Last gear in the track drive of a pool robot, fixed to the back of a front wheel. Axial positions x are from the robot's centre plane, in mm.

- Mates with an idler: module 2, 13 teeth, 20°, profile shift +0.15, face x 138 to 150, centres 43 apart. This gear needs 30 teeth.
- Torque 3.2 N·m rated and 6 N·m peak, both ways, at 22 rpm.
- Wheel: hub 20 in diameter, ending at x 143; three keys 3.9 wide out to radius 14.0, ending at x 146.8; three bosses at radius 19 with faces at x 150, for 2.9 × 9.5 screws driven from the chassis side.
- Chassis ribs end at x 137.4. A cover curves round the gear at radius 32.5.
- Pool water with fine sand, no grease.
- Quantity: 60,000 a year.

At the 30 mm pitch radius the peak torque is 200 N on the teeth. Over a 12 mm face, with a form factor of about 0.35, that is 200/(12 × 2 × 0.35) = 24 MPa, which acetal carries. It also runs wet without grease. Moulding gives the teeth directly, all in one half of the mould.

A profile shift of −0.15 cancels the idler's, so the 43 mm centres hold. The tips reach a radius of 31.7 mm, 0.8 mm inside the cover.

A solid disc 12 mm thick would sink as it cools, so I hollow it from the chassis side to 47.4 mm. That leaves a 3.2 mm web against the bosses and 3.5 mm under the tooth roots. The screw heads sit in the hollow, clear of the chassis ribs.

Three keyways take the torque: 6 N·m is about 165 N on each key, or 14 MPa on the web's edge. The screws have 3.3 mm holes and only clamp.

The model, in CadQuery:

```python
"""Wheel gear. It is drawn along z, which is the brief's x and counts from the robot's centre plane."""

import math
import cadquery as cq

CLEAR = {2.9: 3.3}
HUB_D = 20
HUB_KEY = (14, 4)
MODULE, BACKLASH = 2, 0.4
GEAR_Z = 30
SHIFTS = {GEAR_Z: -0.15}
GEAR_X, GEAR_WEB, GEAR_SCREW_R = (138, 150), 3.2, 19


def polar(r, angle):
    return r * math.cos(math.radians(angle)), r * math.sin(math.radians(angle))


def lean(length, draft):
    return length * math.tan(math.radians(draft))


def gear_outline(teeth, grow, z):
    """Involute teeth, 20 degrees, with rounded roots, larger all round by grow; one tooth points along x."""
    pitch, alpha, shift = MODULE * teeth / 2, math.radians(20), SHIFTS[teeth]
    base, tip, root = pitch * math.cos(alpha), pitch + MODULE * (1 + shift) + grow, pitch - MODULE * (1.25 - shift) + grow

    def involute(r):
        a = math.acos(min(base / r, 1))
        return math.tan(a) - a

    def half(r):
        return math.degrees((MODULE * (math.pi / 2 + 2 * shift * math.tan(alpha)) - BACKLASH / 2) / (2 * pitch)
                            + involute(pitch) - involute(r) + grow / base)

    foot, step = root + 0.3 * MODULE, 360 / teeth
    radii = [base + (tip - base) * f for f in (0, 0.15, 0.4, 0.7, 1)]
    outline = cq.Workplane("XY", origin=(0, 0, z)).moveTo(*polar(foot, -half(base)))
    for mid in (k * step for k in range(teeth)):
        rise, fall, following = mid - half(base), mid + half(base), mid + step - half(base)
        outline = (
            outline
            .lineTo(*polar(base, rise))
            .spline([polar(r, mid - half(r)) for r in radii[1:]], includeCurrent=True)
            .threePointArc(polar(tip, mid), polar(tip, mid + half(tip)))
            .spline([polar(r, mid + half(r)) for r in radii[-2::-1]], includeCurrent=True)
            .lineTo(*polar(foot, fall))
            .threePointArc(polar(root, mid + step / 2), polar(foot, following))
        )
    return outline.close().val()


def toothed(teeth, start, end):
    """The teeth narrow toward the end by their draft. The idler's run against the others', so that the flanks bear over their width."""
    middle = sum(GEAR_X) / 2
    return cq.Solid.makeLoft([gear_outline(teeth, math.copysign(lean(z - middle, 0.7), way), z)
                              for z, way in ((start, 1), (end, -1))], True)


near, far = GEAR_X
base_plane = cq.Workplane("XY", origin=(0, 0, near))

recess = base_plane.circle(47.4 / 2).extrude(far - near - GEAR_WEB, taper=1)
bore = base_plane.circle((HUB_D + 0.4) / 2).extrude(13)
screws = base_plane.polarArray(GEAR_SCREW_R, 0, 360, 3).circle(CLEAR[2.9] / 2).extrude(13)
keyways = (
    cq.Workplane("XY", origin=(0, 0, near))
    .polarArray(HUB_KEY[0] - 2.7, 60, 360, 3)
    .rect(6, HUB_KEY[1] + 0.15)
    .extrude(far - near)
    .edges("|Z")
    .fillet(0.5)
)

result = (
    cq.Workplane(obj=toothed(GEAR_Z, near, far))
    .cut(recess)
    .cut(bore)
    .cut(screws)
    .cut(keyways)
)
```
